- Job: brings liquid from one pipe to the two inlet valves of a diaphragm pump, and is the pump's base.
- Datum: floor level, pump centre.
- Inlet: 2 inch NPT pipe from the front, axis 48 mm up, port face 57 mm forward of centre.
- Outlets: two upward joints at 157.5 mm left and right, faces 125 mm up. Each has four M10 bolts on a 90 mm square.
- Each joint holds a rubber ball seat, 103 mm across and 14 thick, with a 46 mm bore. It must stand 2 mm proud to be squeezed.
- Floor: M12 bolts at 128 mm left and right, 114.5 front and rear.
- Loads: a 41 kg pump; 8.6 bar if a valve leaks back.
- Flow: 300 L/min of oil, white spirit, paint or slurry.
- Quantity: 1,000 a year.

A branched hollow pipe with feet is a cored casting. At 1,000 a year I choose sand casting in aluminium A356, then milling and paint. The mould parts on the vertical plane through both outlets, so flanges, feet and port boss carry about 1.5 degrees of draft to front and rear.

The pipe has a 60 mm bore, so 5 L/s runs at 1.8 m/s. Its 6 mm wall sees only 0.86 × 30 / 6 = 4.3 MPa. Elbows turn it up into 115 mm square flanges, back-faced to 18 mm at the bolts. A 12 mm deep counterbore leaves each seat its 2 mm of squeeze.

The feet are 254 mm long and stand under the elbows on saddles hollowed from below, which avoids thick metal there. Each toe has a floor about 10 mm thick between two ribs that rise from 12 to 36 mm toward the pipe. The 13 mm slots are open at the toes. The port is tapped straight, 20 mm deep; taper pipe wedges in it and needs paste.

The model, in CadQuery:

```python
"""Suction manifold. The origin is on the pipe's axis at the pump's centre, 48 mm above the floor; the front is at -y."""

import math
import cadquery as cq


def corners(a, b):
    return [(a, b), (-a, b), (-a, -b), (a, -b)]


DRAFT = 1.5
SLOPE = math.tan(math.radians(DRAFT))
STOCK = 2
WALL = 6  # of the wetted castings
NPT2 = 60.1
PIPE_DRILLS = {NPT2: 57.5}
SUCTION_Z = 48
LOW_JOINT = 125
COLUMN_X, PORT_Y = 157.5, 57
FLANGE_W, FLANGE_RIDGE, FLANGE_BOLTS = 115, 21, corners(45, 45)
FLANGE_T, NUT_SEAT_D, NUT_SEAT_T = 18, 63, 4  # corners are back-faced for the bolt heads
NUT_SEATS = corners(59.5, 59.5)
SUCTION_R, SUCTION_BEND, SUCTION_BOSS = 36, 42.5, 79
PORT_THREAD, PORT_BORE = 20, 58
FOOT_X, FOOT_W, FOOT_L, FOOT_T, FOOT_RIB, SLOT_W, SLOT_Y = 128, 60, 254, 10, 15, 13, 114.5
SADDLE_Y, RIB_TIP, RIB_ROOT = 35, 12, 36
SEAT_D = 103
SEAT_DEPTH = 12


def rounded(width, height, r):
    return cq.Sketch().rect(width, height).vertices().fillet(r)


def flange(neck):
    """A square flange: its joint face at z = 0, parted at y = 0."""
    half, lean = FLANGE_W / 2, FLANGE_W / 2 * SLOPE
    c = half - lean
    w, drop = half + 1, (half + 1) * SLOPE
    ridge = (
        cq.Workplane("YZ")
        .polyline([(-w, 0), (w, 0), (w, FLANGE_RIDGE - drop), (0, FLANGE_RIDGE), (-w, FLANGE_RIDGE - drop)])
        .close()
        .extrude(FLANGE_W, both=True)
    )
    body = (
        cq.Workplane("XY")
        .polyline([(half, 0), (c, c), (0, half), (-c, c), (-half, 0), (-c, -c), (0, -half), (c, -c)])
        .close()
        .extrude(FLANGE_RIDGE + 1)
        .edges("|Z")
        .filter(lambda e: abs(e.Center().x) > 1 and abs(e.Center().y) > 1)
        .fillet(11)
        .intersect(ridge)
        .union(cq.Workplane("XY").circle(neck).extrude(FLANGE_RIDGE + 6))
    )
    body = body.edges().filter(lambda e: e.geomType() == "ELLIPSE" and abs(e.Center().x) < neck).fillet(3)

    # Bolt holes, seats for the bolt heads and the ball seat's counterbore
    bolts = cq.Workplane("XY").pushPoints(FLANGE_BOLTS).circle(11 / 2).extrude(FLANGE_RIDGE + 2)
    nuts = cq.Workplane("XY", origin=(0, 0, FLANGE_T)).pushPoints(NUT_SEATS).circle(NUT_SEAT_D / 2).extrude(NUT_SEAT_T)
    seat = cq.Workplane("XY").circle(SEAT_D / 2).extrude(SEAT_DEPTH)
    return body.cut(bolts).cut(nuts).cut(seat)


def elbow_up(r, rise):
    """The elbow at the +x end of the pipe, with a straight rise on it."""
    return (
        cq.Workplane("YZ", origin=(COLUMN_X - SUCTION_BEND, 0, 0))
        .circle(r)
        .revolve(90, (0, SUCTION_BEND, 0), (-1, SUCTION_BEND, 0))
        .union(cq.Workplane("XY", origin=(COLUMN_X, 0, SUCTION_BEND)).circle(r).extrude(rise))
    )


def pipe(r, end):
    """A pipe along x with the same end on both sides."""
    run = COLUMN_X - SUCTION_BEND
    return cq.Workplane("YZ", origin=(-run, 0, 0)).circle(r).extrude(2 * run).union(end).union(end.mirror("YZ"))


def port_boss(d):
    r1, r2 = d / 2 + PORT_Y * SLOPE / 2 - 3 * SLOPE, d / 2 - PORT_Y * SLOPE / 2
    return (
        cq.Workplane("XY")
        .polyline([(0, 0), (r1, 0), (r2, -PORT_Y - STOCK), (0, -PORT_Y - STOCK)])
        .close()
        .revolve(360, (0, 0, 0), (0, 1, 0))
    )


def port_room():
    """The cored bore, the tapped thread and the facing of the port."""
    bore, drill, thread = PORT_BORE / 2, PIPE_DRILLS[NPT2] / 2, NPT2 / 2
    root = PORT_Y - PORT_THREAD
    step = root - STOCK
    out = PORT_Y + 3 * STOCK
    return (
        cq.Workplane("XY")
        .polyline([
            (0, 0), (bore, 0), (bore, -step), (drill, -step), (drill, -root),
            (thread, -root), (thread, -PORT_Y), (45, -PORT_Y), (45, -out), (0, -out),
        ])
        .close()
        .revolve(360, (0, 0, 0), (0, 1, 0))
    )


def foot():
    """One foot, its sole at z = 0: a saddle under the elbow and a ribbed toe each way."""
    half, end, lean, run = FOOT_W / 2, FOOT_L / 2, FOOT_L / 2 * SLOPE, COLUMN_X - SUCTION_BEND - FOOT_X
    top = SUCTION_Z + SUCTION_BEND
    plan = (
        cq.Workplane("XY")
        .polyline([(-half - lean / 2, 0), (half + lean / 2, 0), (half - lean / 2, end), (lean / 2 - half, end)])
        .close()
        .extrude(LOW_JOINT)
    )
    body = (
        cq.Workplane("YZ", origin=(-FOOT_W, 0, 0))
        .polyline([(0, 0), (end, 0), (end, RIB_TIP), (SADDLE_Y, RIB_ROOT), (SADDLE_Y, top), (0, top)])
        .close()
        .extrude(2 * FOOT_W)
        .edges(cq.selectors.NearestToPointSelector((0, SADDLE_Y, RIB_ROOT)))
        .fillet(10)
        .intersect(plan)
    )
    body = (
        body.edges()
        .filter(
            lambda e: e.Length() > FOOT_W
            and e.Center().z > RIB_TIP
            and e.Center().y > SADDLE_Y + 10
            and abs(e.Center().x) > FOOT_RIB
        )
        .fillet(3)  # the ribs' backs
    )

    # the saddle ends on the pipe's centre line
    right, r = run + SUCTION_BEND, SUCTION_BEND - 1
    elbow = (
        cq.Workplane("XZ")
        .moveTo(right - 2 * FOOT_W, SUCTION_Z)
        .lineTo(right - r, SUCTION_Z)
        .tangentArcPoint((r, r))
        .lineTo(right, SUCTION_Z + 2 * FOOT_W)
        .lineTo(right - 2 * FOOT_W, SUCTION_Z + 2 * FOOT_W)
        .close()
        .extrude(SADDLE_Y + 1, both=True)
    )

    # the trough between the ribs
    length = end + 2 - SADDLE_Y
    grow = length * SLOPE
    width, height = FOOT_W - 2 * FOOT_RIB - 4, 40
    trough = (
        cq.Workplane("XZ", origin=(0, SADDLE_Y - 1, FOOT_T + (end - SADDLE_Y) * SLOPE + height / 2))
        .placeSketch(
            rounded(width, height, 4),
            rounded(width + 2 * grow, height + 2 * grow, 4).moved(cq.Location((0, 0, -length))),
        )
        .loft(ruled=True)
    )

    # the bolt slot, open at the toe
    slot_end = end + SLOT_W
    slot = (
        cq.Workplane("XY")
        .center(0, (SLOT_Y + slot_end) / 2)
        .slot2D(slot_end - SLOT_Y + SLOT_W, SLOT_W, 90)
        .extrude(FOOT_T + 4)
    )

    # the saddle is hollow from below
    hollow = (
        cq.Workplane("XY", origin=(0, 0, -3 * STOCK))
        .placeSketch(rounded(FOOT_W - 2 * WALL + 2, 2 * (SADDLE_Y - WALL), 6))
        .extrude(SUCTION_Z, taper=DRAFT)
    )
    return body.cut(elbow).cut(trough).cut(slot).mirror("XZ", union=True).cut(hollow)


suction_flange = (
    flange(SUCTION_R)
    .rotate((0, 0, 0), (1, 0, 0), 180)
    .translate((COLUMN_X, 0, LOW_JOINT - SUCTION_Z))
)
suction_foot = foot().translate((FOOT_X, 0, -SUCTION_Z))

body = (
    pipe(SUCTION_R, elbow_up(SUCTION_R, 12).union(suction_flange))
    .union(port_boss(SUCTION_BOSS))
    .union(suction_foot)
    .union(suction_foot.mirror("YZ"))
)

bore = SUCTION_R - WALL
suction_room = pipe(bore, elbow_up(bore, LOW_JOINT - SUCTION_Z - SUCTION_BEND))

result = body.cut(suction_room).cut(port_room())
```
